Two windings share a stator, and their end turns lie one behind the other at each end of the core. Design the barrier between them. All radii are from the motor's axis. The end turns next to the core fill a ring from 39.6 to 61, but run outside the other winding's coil sides where these pass; those beyond it fill 41 to 60. The outer winding's coil sides must pass through your part in two groups of eight, on opposite sides. In each group the slots are 15° apart, from 60° to 165° and from 240° to 345°. Their insulation is up to 8.1 wide and reaches out to radius 49.55. The earthed frame's bore has a radius of 64.25. Expect 450 V between the windings, about 95 °C, pressure from lacing, and varnish. We need 3,000 a year, two for each motor.

Lacing pulls the two sets of end turns hard together, so the barrier must resist being cut by wire as well as 450 V. Aramid paper 0.25 thick does both and soaks up varnish.

It is a flat ring from radius 39 to 62. That covers the larger ring of end turns by 0.6 inside and 1 outside, and still stays 2.25 clear of the frame.

Two recesses, each 120° wide, are cut from the inside out to radius 49.6. One recess takes a whole group of eight coil sides. Eight separate holes would leave thin strips between them that tear as the paper is laid on. Outside the recesses a band 12.4 wide runs all round, so the barrier stays in one piece and places itself round the coils.

On its own, the paper leaves a weak spot at the recesses. Behind the coil sides the end turns next to the core begin at about radius 49.6, just where the paper does, and the other winding's turns lie across that edge. Only 0.25 parts the wires there, against about 3 round the ring's inner and outer edges, and lacing can pull them together. No flat sheet can lap over that edge behind the coil sides, since their insulation reaches out to 49.55. Tongues between the coil sides would leave it bare just where the outer winding's wires bend across. So I ask the designer of the end turns next to the core to have them wrapped in aramid tape before the outer winding goes in. The tape is 0.13 thick and 12 wide, and is wound half-lapped, all the way between their own slots on either side of each recess. That puts 0.26 of aramid round the wires, with laps about 6 long. It takes 0.5 of the 11.4 that these turns have behind the coil sides, and 0.5 of their 12.5 along the shaft. So I also ask for the bare turns to be pressed to 10.9 by 12 there, which raises their copper from 55% of the room to 60%. The taped turns then keep within their old bounds, and the recesses can stay plain.

The shape is flat with no fine detail, which suits a steel-rule die.

The part in CadQuery (millimetres):

```python
"""Phase paper."""

import math

import cadquery as cq

BORE_D = 72
STATOR_SLOTS = 24
SLOT_AT = 45.5
SLOT_R = 3.8
SLOT_FLARE = 180 / STATOR_SLOTS  # the teeth are parallel
FILM_T = 0.25
PAPER_T, PAPER_IN, PAPER_OUT = 0.25, 39, 62  # phase paper between the two windings' end turns


def evenly(count, start=0):
    """Bearings at even steps round the shaft."""
    return [start + k * 360 / count for k in range(count)]


def arc_wall(inner, outer, arc, height):
    """Part of a ring, evenly about +x."""
    half = math.radians(arc / 2)
    c, s = math.cos(half), math.sin(half)
    return (
        cq.Workplane("XY")
        .moveTo(inner * c, -inner * s)
        .lineTo(outer * c, -outer * s)
        .threePointArc((outer, 0), (outer * c, outer * s))
        .lineTo(inner * c, inner * s)
        .threePointArc((inner, 0), (inner * c, -inner * s))
        .close()
        .extrude(height)
    )


AUX_ARC = 60  # a third of each pole


def main_belts():
    """Where the main winding's lined coil sides pass through the auxiliary winding's end turns."""
    belt = arc_wall(BORE_D / 2, SLOT_AT + SLOT_R + FILM_T + 0.05, 180 - AUX_ARC, PAPER_T)
    return [
        belt.rotate((0, 0, 0), (0, 0, 1), az)
        for az in evenly(2, (180 + AUX_ARC) / 2 - SLOT_FLARE)
    ]


paper = cq.Workplane("XY").circle(PAPER_OUT).circle(PAPER_IN).extrude(PAPER_T)
for belt in main_belts():  # the end turns behind these edges must be wrapped in aramid tape, since the paper can't lap over them
    paper = paper.cut(belt)

result = paper
```
